A servo motor needs a removable cover round its shaft that closes over three bearing-clamp screws and can hold a 25 × 40 × 7 oil seal. It sits in a recess 77 mm across and 7 mm deep, on a gasket squeezed to 0.4 mm, and nothing may stand out past the recess's mouth, where the customer's machine begins. Three M4 threads lie on a 64 mm circle at 30, 150 and 270°, the clamp screws' 7.5 mm counterbores on the same circle at 90, 210 and 330°, and the shaft is 24.9 mm across; the cover sees coolant but no shaft load, and 10,000 are needed a year.

The 40 mm seal seat must run true to the recess, so both diameters are turned, from 6061-T6 tube that leaves little to cut from the middle. The outside is 76.96 mm, which gives 0.04 mm of play and so at most 0.02 mm of offset.

Thickness is 7 − 0.4 = 6.6 mm, which brings the front flush. Three counterbores, 7.5 mm across and 5 mm deep, sink the 4 mm screw heads by 1 mm and leave 1.6 mm beneath them. Between these holes the rear face is plain and presses the gasket over the clamp screws. The seal seat has a lead-in from 40.6 mm at the front, so a seal can be pressed in with the plate in place.

CAD program (CadQuery, mm):

```python
"""Seal plate."""

import math
import cadquery as cq

PLATE_D, PLATE_SEAT = 77, 7
SEAL_D = 40  # seat for the optional DIN 3760 seal 25 x 40 x 7
PLATE_GASKET_GAP = 0.4
PLATE_T = PLATE_SEAT - PLATE_GASKET_GAP
FACE_PCD, FACE_SCREWS, FACE_START = 64, 3, 30
HEAD_BORE, HEAD_DEPTH = 7.5, 5
CLEAR_M4 = 4.5
PLAY = 0.04
BREAK = 0.5  # lead-in chamfer


def polar(radius, angle):
    return (radius * math.cos(math.radians(angle)), radius * math.sin(math.radians(angle)))


def circle_of(pcd, count, start=0):
    return [polar(pcd / 2, start + 360 * k / count) for k in range(count)]


FACE_HOLES = circle_of(FACE_PCD, FACE_SCREWS, FACE_START)


def half_section(profile):
    return cq.Workplane("XZ").polyline([(d / 2, z) for d, z in profile]).close()


PLATE_OUTSIDE = [(PLATE_D - PLAY - 2 * BREAK, PLATE_T), (PLATE_D - PLAY, PLATE_T - BREAK), (PLATE_D - PLAY, BREAK), (PLATE_D - PLAY - 2 * BREAK, 0)]
PLATE_INSIDE = [(SEAL_D + 0.6, PLATE_T), (SEAL_D, PLATE_T - BREAK), (SEAL_D, 0)]

plate = (
    half_section(PLATE_OUTSIDE + PLATE_INSIDE[::-1])
    .revolve(360, (0, 0, 0), (0, 1, 0))
    .faces(">Z")
    .workplane(origin=(0, 0, PLATE_T))
    .pushPoints(FACE_HOLES)
    .cboreHole(CLEAR_M4, HEAD_BORE, HEAD_DEPTH)
)

result = plate
```
